Pan and tilt of a robot's camera head use the same worm drive, 240 a year, and its holder must keep up to 110 N of thrust, either way, off the stepper motor. From the motor's face and shaft axis: the motor is 35 mm square, with a 22 × 2 pilot, four M3 threads on 26 and a 5 mm shaft 41 long; the worm, 15 across, lies from 9 to 31.7, between 5 × 10 × 4 thrust bearings, with a shim of about 0.3 at the far end, and a bush of 7 outside and 5 long carries the shaft's tip. The wheel, 50 across and 10 wide, has its axis 30.5 from the shaft and 25 from the face, above it for tilt and beside it for pan; the floor lies 21.5 below the shaft, with M4 threads at 13 and 30.5, offset 12.5 away from the pan wheel, and the mesh must be adjustable.

Thrust should take a short path: worm, bearing, cheek, foot, floor. So the cradle is one block of 6061-T6 with two cheeks on a foot, milled so that pilot and bush bore share an axis.

The cheeks stand 31.05 mm apart. Worm, bearings and a 0.3 shim fill that but for 0.05 of play. The far cheek is 5.25 thick and 16 wide. At 110 N, acting 16.3 above the foot, it bends at about 24 MPa. A 6.5 radius eases one side of its root.

The motor's cheek is 5 thick, with a 22.1 recess for the pilot. Round bites, 5 deep, in its top and one side clear the wheel in either position, so one part serves both axes.

The foot, 4.9 thick, reaches out only on the side away from the pan wheel. Its two holes are 5 mm for M4 screws, and that half millimetre each way sets the mesh for pan.

For tilt it doesn't: the wheel is above, and the holes let the cradle move only level. So shim plates of 0.1 to 0.5 under the whole underside set the tilt worm's height, and the underside lies 21.2 below the shaft to make room for them. At 21.5 it would rest on the floor, and shims could only raise the worm; from a middle size of 0.3 they move it 0.2 either way. Pan gets 0.3.

CAD program (CadQuery, mm):

```python
"""Worm cradle. The worm runs between its cheeks on two thrust bearings, so that no thrust reaches the motor. About the motor's face, with the shaft along -y.."""

import cadquery as cq

TILT_Z = 886
OCTAGON_Z = (684, 707, 720, 746, 780, 789)  # bottom, knee of the sides, knee of front and rear, top of the strobes, joint of the lid, top
PAN_Z = (OCTAGON_Z[-1], 794, 819, 830)  # foot, top of the flange, top of the neck, top of the collar
HOUSING_FLOOR = 4
MODULE = 1
WORM_TEETH = 48
WORM_PITCH_D = 13
WORM_CENTRES = (MODULE * WORM_TEETH + WORM_PITCH_D) / 2
WORM_Z = TILT_Z - WORM_CENTRES
STEPPER_AT = 25
STEPPER_SIZE = (35, 26)
STEPPER_HOLES = 26
STEPPER_PILOT = (22, 2)
CRADLE_CHEEK, CRADLE_FOOT, CRADLE_LENGTH, CRADLE_SCREWS = 5, 4.9, 41.3, ((12.5, -13), (12.5, -30.5))
CRADLE_SHIM = 0.3  # under the whole cradle: chosen from 0.1 to 0.5 to set the mesh for tilt, 0.3 for pan
THRUST_BEARING, WORM_BUSH = (5, 10, 4), (5, 7, 5)
WORM_SHIM, WORM_PLAY = 0.3, 0.05  # DIN 988 5 x 10, chosen from 0.1 to 0.5 to the measured stack, so that the end play is 0.02 to 0.08
CLEAR = {3: 3.4, 4: 4.5, 5: 5.5, 6: 6.6, 8: 9}  # clearance holes

HOUSING_FLOOR_Z = PAN_Z[3] + HOUSING_FLOOR
WORM_SPAN = (-6.7, 5.5)

floor, half = HOUSING_FLOOR_Z + CRADLE_SHIM - WORM_Z, STEPPER_SIZE[0] / 2  # the cradle's floor lies on its shim
far, narrow = STEPPER_AT - WORM_SPAN[0] + THRUST_BEARING[2] + WORM_SHIM + WORM_PLAY, WORM_PITCH_D / 2

cradle = (
    cq.Workplane("XZ")
    .polyline([(-half, floor), (half, floor), (half, half), (-half, half)])
    .close()
    .extrude(CRADLE_CHEEK)
)
wheel_room = (  # room for the wheel, above for tilt and beside for pan
    cq.Workplane("XZ")
    .pushPoints([(0, half + 5), (-half - 5, 0)])
    .circle(10)
    .extrude(CRADLE_CHEEK)
)
foot = cq.Workplane(origin=(-narrow, -CRADLE_LENGTH, floor)).box(
    half + narrow, CRADLE_LENGTH, CRADLE_FOOT, centered=False
)
far_cheek = cq.Workplane(origin=(-narrow, -CRADLE_LENGTH, floor)).box(
    2 * narrow + 3, CRADLE_LENGTH - far, narrow - floor, centered=False
)
cradle = cradle.cut(wheel_room).union(foot).union(far_cheek)
cradle = (
    cradle.edges("|Y")
    .edges(cq.selectors.NearestToPointSelector((narrow + 3, -(CRADLE_LENGTH + far) / 2, floor + CRADLE_FOOT)))
    .fillet(6.5)
)

pilot = cq.Workplane("XZ").circle((STEPPER_PILOT[0] + 0.1) / 2).extrude(STEPPER_PILOT[1] + 0.2)
bore = cq.Workplane("XZ").circle(WORM_BUSH[1] / 2).extrude(CRADLE_LENGTH)
motor_screws = (
    cq.Workplane("XZ")
    .rarray(STEPPER_HOLES, STEPPER_HOLES, 2, 2)
    .circle(CLEAR[3] / 2)
    .extrude(CRADLE_CHEEK)
)
foot_screws = (  # wide, to set the mesh for pan; the shim sets it for tilt
    cq.Workplane("XY", origin=(0, 0, floor))
    .pushPoints(CRADLE_SCREWS)
    .circle(5 / 2)
    .extrude(CRADLE_FOOT)
)
cradle = cradle.cut(pilot).cut(bore).cut(motor_screws).cut(foot_screws)

result = cradle
```
